Four spring-loaded arms of a folding toy drone are held shut by this plate. It rides on the release button.

Axis z, mm; angles from the first arm:

- Arm hooks at 0, 90, 180 and 270°: each has a cross bar from radius 9.55 to 11, top z = 7.7, between prongs 2.9 apart.
- Lifting the plate by 1 must free all arms. An arm pushed shut must latch without freeing the others.
- Button: column top z = 7.75, radius 3.4; pocket 5 across with flats 4.2 apart, parallel to the first arm, floor z = 3.3.
- Push rod: 2 across, knurled to 2.2, lower end at z = 5.1, pressed in. Its upper end slides in a fixed guide, 2.3 across near z = 43.
- Return spring: 5.2 outside, 4.4 inside, 5 long as fitted, 3 N. It pushes down from a fixed face at z = 13.55.
- That face, with a hole 2.9 across, ends the stroke and takes 50 N.
- 50,000 a year; thousands of closings.

Independent latching calls for four separate springs, here leaves of one moulding. Each is 1.8 × 0.8 mm with 7.6 mm from root to catch. Bending it by the 0.6 mm overlap takes about 0.9 N. The 3 N spring holds the plate flat on its seat only up to 3 × 3.4 / (11 + 3.4) = 0.7 N at the catch, so the plate tips a little first. The strain is 1.5 × 0.8 × 0.6 / 7.6² = 1.2%, repeated at every closing, which suits acetal.

Each tooth has a sloped outer end and a square inner face. Chamfered corners guide the leaf between the prongs. The overlap leaves 0.4 mm of the stroke in reserve.

A flatted hub keeps the leaves in line with the arms. Its play alone would allow about 2.5° of tipping, since a closing arm lifts the plate well outside its seat. The guided rod keeps this under 1°, so the teeth on either side rise by less than 0.1 mm and hold their arms. Above it a 3.8 mm spigot centres the return spring and ends 1 mm below the fixed face. It meets that face on a ring of about 4.7 mm², so 50 N gives 11 MPa. The rod's hole runs down through the spigot into the hub for a long grip.

It is injection moulded, parted through the leaves.

CAD program (OpenSCAD, mm):

```openscad
// Latch plate. Four leaves with a tooth each. A closing arm bends only its own leaf, with under 1 N; the button lifts all four.

$fn = 96;
eps = 0.01;

DRAFT = 0.6;  // degrees
LEAN = tan(DRAFT);
ARM_ANGLES = [45, 135, 225, 315];
STROKE = 1;  // until the spigot meets the fixed face; the arms are free after 0.6
HUB_D = 5;
HUB_FLATS = 4.2;
HUB_Z = 4;
HUB_PLAY = 0.15;
HUB_CHAMFER = 0.3;
LEAF_Z = 7.75;
LEAF_T = 0.8;
LEAF_W = 1.8;
LEAF_ROOT = 3.4;
LEAF_END = 12.4;
NOSE_CHAMFER = 0.45;
CATCH_X = 11;
CATCH_DEPTH = 0.6;
CATCH_PLAY = 0.1;
SPIGOT_D = 3.8;
ROD_D = 2;
ROD_Z = 5.1;
ROD_CHAMFER = 0.25;
RETURN_FITTED = 5;
BRIDGE_ROOF = LEAF_Z + LEAF_T + RETURN_FITTED;
BAR_Z1 = 7.7;

tooth_x = CATCH_X + CATCH_PLAY;
tooth_z = BAR_Z1 - CATCH_DEPTH;
top = LEAF_Z + LEAF_T;
stop_z = BRIDGE_ROOF - STROKE;

// An (x, z) outline drawn out to both sides of the arm's middle plane.
module across(outline, width) {
    rotate([90, 0, 0])
        linear_extrude(height = width, center = true)
            polygon(outline);
}

module at_petals() {
    for (angle = ARM_ANGLES)
        rotate([0, 0, angle - ARM_ANGLES[0]])
            children();
}

// A round boss that is d across at the height top and widens by the draft towards foot.
module pin(d, top, foot) {
    translate([0, 0, foot])
        cylinder(h = top - foot, r1 = d / 2 + (top - foot) * LEAN, r2 = d / 2);
}

// A round hub with two flats, chamfered around its lower end.
module hub() {
    r = (HUB_D - HUB_PLAY) / 2;
    flat = (HUB_FLATS - HUB_PLAY) / 2;
    c = HUB_CHAMFER;
    hub_top = LEAF_Z + eps;
    intersection() {
        rotate_extrude()
            polygon([[0, HUB_Z], [r - c, HUB_Z], [r, HUB_Z + c], [r, hub_top], [0, hub_top]]);
        rotate([0, 0, 90])
            across([
                [-flat + c, HUB_Z], [flat - c, HUB_Z], [flat, HUB_Z + c],
                [flat, hub_top + eps], [-flat, hub_top + eps], [-flat, HUB_Z + c]
            ], 2 * HUB_D);
    }
}

module leaf() {
    side = LEAF_W / 2;
    c = NOSE_CHAMFER;
    intersection() {
        across([
            [0, LEAF_Z], [tooth_x, LEAF_Z], [tooth_x, tooth_z], [tooth_x + 0.25, tooth_z],
            [LEAF_END, LEAF_Z], [LEAF_END, top - 0.25], [tooth_x, top], [0, top]
        ], 2 * LEAF_W);
        // leads the nose between the hook's prongs
        translate([0, 0, tooth_z - 1])
            linear_extrude(height = top - tooth_z + 2)
                polygon([
                    [-1, -side], [LEAF_END - c, -side], [LEAF_END, -side + c],
                    [LEAF_END, side - c], [LEAF_END - c, side], [-1, side]
                ]);
    }
}

module rod_hole() {
    translate([0, 0, ROD_Z])
        cylinder(h = stop_z - ROD_Z + eps, d = ROD_D);
    translate([0, 0, stop_z - ROD_CHAMFER])
        cylinder(h = ROD_CHAMFER + eps, r1 = ROD_D / 2, r2 = ROD_D / 2 + ROD_CHAMFER + eps);
}

difference() {
    union() {
        hub();
        translate([0, 0, LEAF_Z])
            cylinder(h = LEAF_T, r = LEAF_ROOT);
        at_petals() leaf();
        pin(SPIGOT_D, stop_z, top - eps);
    }
    rod_hole();
}
```
